A welding robot hangs under the end of a welded box boom. Where the boom's bottom plate stops, a thicker pad carries on at a higher level. This part closes the step and ties pad, bottom plate and top plate together.

- Clear space in the boom: 441 mm between the side walls, 281 mm from the bottom plate's upper face (datum) to the top plate. All these plates are 9.5 mm thick.
- The pad butts against the part's front, from 18.5 to 37.5 mm above the datum. It is also welded to both side walls.
- The robot's load is 6 kN downward, 195 mm in front of the part.
- A 10 mm gas hose and a 5 mm lead must pass through to the boom's tip, and be easy to feed in.
- Long weld seams run along the boom's four inner corners.
- 40 a year.

The part has to fill the boom's section, join three plates at different heights and still let two lines through. I laser-cut it from 9.5 mm S235, the thickness of the plates around it, and weld it in.

The outline is 441 × 281 mm, so it meets both walls and both face plates. Its two upper corners are cut off by 20 mm to clear the long seams. The two lower ones are square, because the same cut there would fail to close the step: under the pad, a three-cornered hole 20 mm wide and 18.5 mm high would stay open beside each wall, and let spatter and damp into the boom. The long seams at the bottom are therefore welded after the part is in place, and stop at it.

The opening is 300 × 180 mm with 80 mm corner radii, large enough for a hand to feed the lines. It leaves 50 mm of plate above and below. The lower edge lies 13 mm above the pad's top, so the pad meets solid plate along its whole width. The laser leaves the opening's edges sharp where hand, hose and lead meet them, so I line them with 820 mm of rubber edge trim, after painting and before the lines are fed in. The trim's lips reach no more than 5 mm over the plate, which leaves 8 mm for the weld on the pad. An arm reaches the opening through the cable outlet in the bottom plate, 355 mm behind the part.

If the strip below the opening carried the 6 kN alone, spread over its 300 mm, it would bend with 6,000 × 300 / 12 / (9.5 × 50.5² / 6) = 37 MPa. The load's 195 mm lever adds 6,000 × 195 = 1,170,000 N mm. The side walls, 300 mm high, take this through the pad's welds, with 1,170,000 / (2 × 9.5 × 300² / 6) = 4 MPa. Strength does not limit the opening.

CAD program (build123d, mm):

```python
"""Rear rib, drawn lying flat about its centre, which sits 140.5 mm above the bottom plate's upper face.

x points down and y across the boom; the face at z = 0 is the front, against the pad.
"""

from build123d import *

WALL_T = 9.53
COLUMN_W = 460
INNER_W = COLUMN_W - 2 * WALL_T
BOOM_Z = 2765
TOP_Z = 3065
DUCT, SNIPE = (180, 300, 80), 20  # opening: height, width and corner radius; cut at the outline's upper corners
CUT = Mode.SUBTRACT


def bulkhead(length):
    """A plate across the girder, with a cable way and upper corners sniped to clear the long seams; the lower ones close the step."""
    with BuildSketch() as outline:
        Rectangle(length, INNER_W)
        chamfer(outline.vertices().filter_by(lambda v: v.X < 0), SNIPE)
        RectangleRounded(*DUCT, mode=CUT)  # lined with rubber edge trim after painting
    extrude(outline.sketch, WALL_T)


REAR_RIB_H = TOP_Z - BOOM_Z - 2 * WALL_T

with BuildPart() as plate:
    bulkhead(REAR_RIB_H)

result = plate.part
```
